A small hub fixes an encoder's glass code disc to its spindle. Heights are from the outer face of the upper spindle bearing.

- Spindle: 7.97 mm, ending at 4.0, bonded into the hub.
- Bearing: the inner ring's rim is 10.6 mm across. While the adhesive sets, a weight on the hub presses this ring down, and nothing else may be touched.
- The bearing's housing, 22 mm across, ends level with the bearing.
- Glass disc: 26 mm outside, 11.6 mm bore, 1 mm thick, edges chamfered 0.25 mm, underside at 3.0. It is shifted under a microscope until its track runs true, then bonded.
- Nothing may stand above the disc.
- A magnet in the spindle's end is read from above; its field must not be drawn aside.
- Speed to 6,000 rpm; 3,000 a year.

The magnet rules out ordinary steel, so the hub is turned from 6061-T6 aluminium. Bore, disc seat and the face that rests on the bearing are cut in one setting, the last by the parting tool. The weight holds that face on the inner ring, and this keeps the disc square to the axis. The bore alone would not: its 0.03 mm of play over 4 mm lets the disc lean by 0.2 mm across its 26 mm.

From the bearing upward there are three steps. A nose 10.4 mm across and 1 mm high presses on the inner ring only, and lifts the rest clear of the housing. A flange of 17 mm, 2 mm thick, puts the disc's underside at 3.0 and gives it a bonding face of about 112 mm² inside the glass's chamfer. A pilot 1 mm high then enters the glass and ends flush with it.

The pilot is 11.4 mm across, 0.2 mm less than the disc's bore. That play is deliberate: the track is centred by eye, and a close fit would force the disc to follow its bore instead.

The 8 mm bore leaves 0.03 mm on the spindle for adhesive.

CAD program (build123d, mm):

```python
"""Disc hub."""

from build123d import *

ENCODER_BEARING = (8, 16, 5, 10.6)
SPINDLE_COLLAR_D = 10.4
CODE_HUB_BORE, CODE_HUB_D, CODE_HUB_NOSE, CODE_HUB_T = ENCODER_BEARING[0], 17, 1, 2
CODE_DISC_ID = 11.6
CODE_DISC_T = 1
CENTRING_PLAY = 0.2  # on its hub: the track is centred on the turning spindle to 0.005, under a microscope, before the adhesive is cured


def polygon(corners, plane=Plane.XY):
    """Corners are (x, y), or (x, y, radius) where they are rounded."""
    with BuildSketch(plane) as sketch:
        area = sum(a[0] * b[1] - b[0] * a[1] for a, b in zip(corners, corners[1:] + corners[:1]))
        Polygon(*[c[:2] for c in (corners if area > 0 else corners[::-1])], align=None)
        for x, y, *radius in corners:
            if radius:
                fillet(sketch.vertices().sort_by_distance((x, y, 0))[0], radius[0])
    return sketch.sketch


def section(corners):
    """Half a section about z, from corners (r, z)."""
    return polygon(corners, Plane.XZ)


def discs(places, d, z=0, plane=Plane.XY):
    with BuildSketch(plane.offset(z)) as sketch:
        with Locations(*places):
            Circle(d / 2)
    return sketch.sketch


def bored(contour):
    """All that lies between a contour and the axis."""
    return section([(0, contour[0][1]), *contour, (0, contour[-1][1])])


CODE_SEAT = CODE_HUB_NOSE + CODE_HUB_T
CODE_HUB = [(SPINDLE_COLLAR_D / 2, 0), (SPINDLE_COLLAR_D / 2, CODE_HUB_NOSE), (CODE_HUB_D / 2, CODE_HUB_NOSE), (CODE_HUB_D / 2, CODE_SEAT),
            ((CODE_DISC_ID - CENTRING_PLAY) / 2, CODE_SEAT), ((CODE_DISC_ID - CENTRING_PLAY) / 2, CODE_SEAT + CODE_DISC_T)]

with BuildPart() as hub:
    revolve(bored(CODE_HUB), Axis.Z)
    extrude(discs([(0, 0)], CODE_HUB_BORE), CODE_SEAT + CODE_DISC_T, mode=Mode.SUBTRACT)

result = hub.part
```
